- Job: joins a robot hand to the arm's flange. It is bolted on first; the hand then slides in. Heights are from the flange face.
- Flange: ISO 9409-1-40-4-M6, with four low-head M6 screws on a 40 mm circle, a 25 mm recess and a 6 mm dowel on the same circle.
- Hand: a ring of 51.15 mm diameter enters from 24 mm down to 8 mm, and its collar rests at 24 mm. Six radial M2 screws hold it, 60° apart and one in line with the dowel, at 19 mm.
- A shell of 55.4 mm inside diameter slips over the outside.
- A 4 mm supply lead comes up the centre. A flat clamp with two M2 screws, 8.8 mm apart and 13.5 mm off centre, away from the dowel, must grip it.
- A warm circuit board, its underside at 8.5 mm, is cooled through a 2.5 mm soft pad.
- Load: 196 N sideways, 115 mm up.
- Indoors, dry; 1,000 a year.

Everything here but the lead's seat and the holes is round about one axis, so I turn the cup from 6061-T6 in two chuckings, then mill and drill it.

The outside is 55.2 mm and the bore 51.2, which leaves a 2 mm wall. The side load makes 196 x 91 mm = 17.8 N m at the rim. The worst radial screw then carries about 145 N, or 36 MPa on the edge of its hole.

The floor is 6.2 mm thick. It squeezes the soft pad to 2.3 mm and carries the heat to the flange. Counterbores 3.8 mm deep take the M6 heads and leave 2.4 mm under them. The spigot is 24.98 mm across, with an 18 mm bore for the lead.

The lead lies in a groove 5 mm wide whose bottom is at 1.2 mm. The clamp's seat is at 4.7 mm, so the 4 mm jacket is squeezed by 0.5 mm and a tug doesn't reach the plug. Where the groove's bottom meets the 18 mm bore, the lead bends down over the edge. Left square, that edge would chafe the jacket with every tug or movement of the arm, so I round it to 1 mm.

The part in build123d (millimetres):

```python
"""Wrist cup."""

import cmath
import math
from collections import namedtuple
from build123d import *

SNUG = 0.01
PITCH = {1.6: 0.35, 2: 0.4, 2.5: 0.45, 3: 0.5, 6: 1.0}
LEAD_IN = 0.3
CHAMFER = 0.4
WRIST_SCREW_Z = 19.0
WRIST_SCREWS = 6
CUP_R, CUP_BORE, CUP_FLOOR, CUP_RIM = 27.6, 51.2, 6.2, 24.0  # the cup is bolted to the arm first; the hand's ring slides in, and the six radial screws hold it
FLANGE_PCD, FLANGE_SPIGOT, FLANGE_DOWEL, FLANGE_BOLT = 40.0, (24.98, 2.4), 6.0, (6.6, 10.5, 2.4)  # tool side of ISO 9409-1-40-4-M6, for the arm's DIN 7984 screws
INLET_BORE = 18.0
SUPPLY_D = 4.0
LEAD_GROOVE = (5.0, 1.2, 20.0)
LEAD_EDGE = 1.0  # radius of the edge over which the lead bends down into the bore
CLAMP_SCREW = (4.4, 13.5)
CLAMP_SQUEEZE = 0.5
ADD = Mode.ADD
CUT = Mode.SUBTRACT
Z = Vector(0, 0, 1)
SIDES = (1, -1)
Bore = namedtuple("Bore", "kind at along d depth drill drill_depth lead flat")


def uv(point):
    return point.real, point.imag


def polar(radius, angle, centre=(0, 0)):
    return uv(complex(*centre) + cmath.rect(radius, math.radians(angle)))


def outline(corners):
    """A sketch through corners (u, v) or (u, v, radius)."""
    if sum(a[0] * b[1] - a[1] * b[0] for a, b in zip(corners, corners[1:] + corners[:1])) < 0:
        corners = corners[::-1]
    points, ends, edges = [complex(*c[:2]) for c in corners], [], []
    for k, (corner, p) in enumerate(zip(corners, points)):
        a, b = ((q - p) / abs(q - p) for q in (points[k - 1], points[(k + 1) % len(points)]))
        radius, half = (corner[2] if len(corner) > 2 else 0), abs(cmath.phase(a / b)) / 2
        reach = radius / math.tan(half)
        ends.append((p + a * reach, p + b * reach))
        if radius:
            crown = p + (a + b) / abs(a + b) * radius * (1 / math.sin(half) - 1)
            edges.append(Edge.make_three_point_arc(uv(ends[-1][0]), uv(crown), uv(ends[-1][1])))
    edges += [Edge.make_line(uv(a[1]), uv(b[0])) for a, b in zip(ends, ends[1:] + ends[:1]) if abs(a[1] - b[0]) > 1e-6]
    face = Face(Wire(edges))
    return face if face.normal_at().Z > 0 else -face


def merged(*faces):
    return faces[0].fuse(*faces[1:]).clean().face()


def lever(*circles):
    """Circles (centre, radius), each joined to the next by their tangents."""
    faces = []
    for (a, ra), (b, rb) in zip(circles, circles[1:]):
        a, b = complex(*a), complex(*b)
        way = (b - a) / abs(b - a)
        left, right = (way * cmath.exp(1j * s * math.acos((ra - rb) / abs(b - a))) for s in SIDES)
        faces.append(Face(Wire([Edge.make_line(uv(a + ra * right), uv(b + rb * right)), Edge.make_three_point_arc(uv(b + rb * right), uv(b + rb * way), uv(b + rb * left)),
                                Edge.make_line(uv(b + rb * left), uv(a + ra * left)), Edge.make_three_point_arc(uv(a + ra * left), uv(a - ra * way), uv(a + ra * right))])))
    return merged(*faces) if len(faces) > 1 else faces[0]


def upright(sketch, z0, z1, mode=ADD):
    """Extrudes a plan view (x, y) along z."""
    extrude(Plane.XY.offset(z0) * sketch, z1 - z0, dir=Z, mode=mode)


def turned(profile, mode=ADD):
    """Revolves a half section (radius, z)."""
    revolve(Plane.XZ * outline(profile), Axis.Z, mode=mode)


def drilled(at, along, d, depth, flat=False, lead=0):
    return Bore("drill", Vector(at), along, d, depth, d, depth, lead, flat)


def reamed(at, along, d, depth, lead=0, drill=None, drill_depth=None, flat=False):
    return Bore("ream", Vector(at), along, d, depth, drill or round(d - 0.2, 1), drill_depth or depth + 0.6, lead, flat)


def tapped(at, along, d, depth, pitch=None, drill_depth=None, flat=False):
    pitch = pitch or PITCH[d]
    return Bore("tap", Vector(at), along, d, depth, d - pitch, drill_depth or depth + 2 * pitch, 0, flat)


def holes(bores):
    """Cuts each hole with its lead-in, its pilot and the drill's point."""
    for b in bores:
        r, pilot = b.d / 2, b.drill / 2
        mouth = [(r + b.lead, 0), (r, b.lead)] if b.lead else [(r, 0)]
        profile = [(0, 0), *mouth, (r, b.depth), (pilot, b.depth), (pilot, b.drill_depth), (0, b.drill_depth + (0 if b.flat else 0.6 * pilot))]
        profile = [p for k, p in enumerate(profile) if math.dist(p, profile[k - 1]) > 1e-6]
        revolve(Plane(b.at, z_dir=b.along) * (Plane.XZ * outline(profile)), Axis(b.at, b.along), mode=CUT)


def both(point):
    return [(s * point[0], *point[1:]) for s in SIDES]


def wrist_ways(side=0):
    """The directions of the radial screws: all, or those toward +y (side 1) or -y (side -1)."""
    ways = [Vector(*polar(1, 90 + 360 * k / WRIST_SCREWS)) for k in range(WRIST_SCREWS)]
    return [w for w in ways if w.Y * side >= 0]


FLANGE_BOLTS = [polar(FLANGE_PCD / 2, 45 + 90 * k) for k in range(4)]
CLAMP_Z = LEAD_GROOVE[1] + SUPPLY_D - CLAMP_SQUEEZE
CUP_GROOVES = {"lead": ([(0, 0), (0, LEAD_GROOVE[2])], LEAD_GROOVE[1]), "clamp": (both(CLAMP_SCREW), CLAMP_Z)}
WRIST_CUP_HOLES = [*(drilled((*p, 0), Z, FLANGE_BOLT[0], CUP_FLOOR + 0.5) for p in FLANGE_BOLTS),
                   *(drilled((*p, CUP_FLOOR), -Z, FLANGE_BOLT[1], CUP_FLOOR - FLANGE_BOLT[2], flat=True) for p in FLANGE_BOLTS),
                   reamed((0, -FLANGE_PCD / 2, 0), Z, FLANGE_DOWEL + SNUG, CUP_FLOOR + 0.5, LEAD_IN),
                   *(tapped((*p, CLAMP_Z), -Z, 2, CLAMP_Z + 0.8) for p in both(CLAMP_SCREW)),
                   *(drilled(w * CUP_R + Z * WRIST_SCREW_Z, -w, 2.1, 2.6) for w in wrist_ways())]
SPIGOT_R = FLANGE_SPIGOT[0] / 2
SPIGOT_END = -FLANGE_SPIGOT[1]
CUP_OUTSIDE = [(SPIGOT_R - CHAMFER, SPIGOT_END), (SPIGOT_R, SPIGOT_END + CHAMFER), (SPIGOT_R, 0), (CUP_R - CHAMFER, 0), (CUP_R, CHAMFER), (CUP_R, CUP_RIM)]
CUP_INSIDE = [(CUP_BORE / 2 + CHAMFER, CUP_RIM), (CUP_BORE / 2, CUP_RIM - CHAMFER), (CUP_BORE / 2, CUP_FLOOR)]

with BuildPart() as part:
    turned([*CUP_OUTSIDE, *CUP_INSIDE, (INLET_BORE / 2, CUP_FLOOR), (INLET_BORE / 2, SPIGOT_END)])
    for ends, floor in CUP_GROOVES.values():
        upright(lever(*((p, LEAD_GROOVE[0] / 2) for p in ends)), floor, CUP_FLOOR, CUT)
    fillet(part.edges().sort_by_distance((0, INLET_BORE / 2, LEAD_GROOVE[1]))[0], LEAD_EDGE)
    holes(WRIST_CUP_HOLES)

result = part.part
```
